A motor-driven prosthetic hand with two fingers and a thumb needs a skin that looks like a right hand and keeps rain and dirt out. The mechanism measures 168 mm round at its thickest, over a rounded motor cap and gear cover, while the wrist behind it is 47 mm across; the tips open by about 80 mm, and there is no mechanism for ring and little finger. The wearer or a helper pulls the skin on and off by hand, and 500 are made a year.

A natural wrist is slimmer than the mechanism that must pass through it, so the material has to stretch. I make the glove's wrist about 122 mm round inside at its narrowest, measured square to the arm; the opening behind it is cut aslant and measures about 153 mm. The narrow part stretches by 168 / 122, or nearly two fifths, on the way on, and then sits 20 % tight on the 147 mm girth of the wrist. Silicone does this easily.

The wall is about 1.5 mm, thinning to about 1 mm where the underside of the palm slopes up to the fingers, with the nails standing 0.5 mm proud. A thicker one would take more of the motor's force each time the hand opens.

The palm is deep enough for the mechanism rather than a copy of a flat hand. All five digits are moulded slightly bent, with nails. Ring and little finger are hollow like the rest, so foam can fill them. The glove is pressed between two mould halves round a hand-shaped core, and peeled off it.

The part in CadQuery (millimetres):

```python
"""Glove. Its wrist, about 122 round inside at the narrowest, stretches by nearly two fifths to pass the mechanism's 168; pulled on, it lies 20 % tight on the wrist's 147."""

import math
import cadquery as cq

GLOVE_WALL = 1.5
GLOVE_PALM = [  # x, y, z, half width, half height, roll
    (-20, -28.6, 51.4, 23.4, 23.3, 0), (-8, -21.9, 45.5, 22.8, 22.9, 0), (4, -15.1, 39.7, 22.2, 22.6, 0), (16, -10.1, 34.1, 21.8, 22.3, 0),
    (28, -6.9, 29, 21.7, 22.4, 0), (40, -4.2, 26.1, 22, 22.8, 2), (52, -2.8, 25.3, 24.5, 24.9, 4), (64, -2, 26, 29.6, 25.1, 6),
    (76, -0.5, 28.9, 34.3, 22, 8), (88, 0.5, 32.3, 35.5, 15.5, 9), (97, 1, 34, 31, 8, 9), (101, 2, 35, 24, 3.5, 9)]
CUFF = ((5, -15, 39.7), (1, -0.07, 0.34))  # middle of the opening, and the way in
GLOVE_DIGITS = [  # each: x, y, z, radius, from inside the palm to the middle of the tip
    [(66, 19, 25, 7.5), (85, 25.5, 34.5, 9.2), (104, 26.5, 37, 8.6), (124, 25.5, 32, 8), (140, 23.5, 21, 7), (153, 23.5, 6.3, 6.3)],
    [(66, 7, 29, 7.5), (85, 6.7, 37, 9), (103, 6, 39.5, 8.6), (122, 6.5, 35, 8.4), (139, 7.5, 22, 7.3), (153, 9, 6.5, 6.5)],
    [(65, -6, 28, 7.5), (83, -10, 34.5, 8.6), (100, -12, 35.5, 8), (119, -12, 30, 7.8), (134, -10, 19, 7.2), (147, -6.3, 6.4, 6.4)],
    [(58, -14, 20, 7), (77, -24, 25, 8.2), (94, -27.5, 26.5, 7.4), (110, -26.3, 22, 7), (124, -23, 15, 6.6), (135, -19.5, 6, 6)],
    [(48, 5, 19, 10), (61, 19, 15, 11.5), (76, 32, 12, 10), (91, 39, 10, 8.8), (104, 41, 8.8, 8.2), (115, 41, 7.4, 7.4)]]
NAIL = (5, 4, 0.5, 22)  # half length, half width, height, roll


def polar(radius, angle, centre=(0, 0)):
    return centre[0] + radius * math.cos(math.radians(angle)), centre[1] + radius * math.sin(math.radians(angle))


def oval(plane, wide, high):
    points = [plane.toWorldCoords((wide * x, high * y)) for x, y in (polar(1, 250 + 30 * k) for k in range(12))]
    return cq.Wire.assembleEdges([cq.Edge.makeSpline(points, periodic=True, parameters=[float(k) for k in range(13)])])


def square_to(middle, way):
    return cq.Plane(middle, xDir=cq.Vector(0, 0, 1).cross(way), normal=way)


def glove_palm(wall):
    last = GLOVE_PALM[-1][0]
    return cq.Solid.makeLoft([
        oval(cq.Plane((min(x, last - wall), y, z), xDir=(0, *polar(1, roll)), normal=(1, 0, 0)), wide - wall, high - wall)
        for x, y, z, wide, high, roll in GLOVE_PALM])


def glove_digit(rows, wall):
    """A finger or the thumb, and the plane across its tip."""
    middles = [cq.Vector(*row[:3]) for row in rows]
    params = [0.0]
    for a, b in zip(middles, middles[1:]):
        params.append(params[-1] + (b - a).Length)
    line = cq.Edge.makeSpline(middles, parameters=params)
    rings = [(middle, line.tangentAt(param, mode="parameter"), row[3] - wall) for middle, param, row in zip(middles, params, rows)]
    end, way, radius = rings[-1]
    rings = rings[:-1] + [(end - way * 5, way, radius + 0.15), (end, way, radius)]
    rings += [(end + way * along, way, across) for across, along in (polar(radius, angle) for angle in (25, 48, 66, 80))]
    return cq.Solid.makeLoft([oval(square_to(middle, toward), r, r) for middle, toward, r in rings]), square_to(end, way)


def nail(radius):
    return (
        cq.Workplane("XZ")
        .moveTo(0, -NAIL[0] / 2)
        .ellipse(NAIL[1], NAIL[0])
        .extrude(-2 * radius)
        .intersect(cq.Workplane("XY").cylinder(4 * NAIL[0], radius + NAIL[2]))
    )


def glove_body(wall=0.0):
    hand = cq.Workplane(obj=glove_palm(wall))
    for rows in GLOVE_DIGITS:
        digit, tip = glove_digit(rows, wall)
        hand = hand.union(cq.Workplane(obj=digit))
        if not wall:
            place = cq.Location(tip) * cq.Location((0, 0, 0), (0, 0, 1), NAIL[3])
            hand = hand.union(cq.Workplane(obj=nail(rows[-1][3]).val().moved(place)))
    return hand


hand_side = cq.Workplane(cq.Plane(CUFF[0], normal=CUFF[1])).rect(400, 400).extrude(300)

result = glove_body().intersect(hand_side).cut(glove_body(GLOVE_WALL))
```
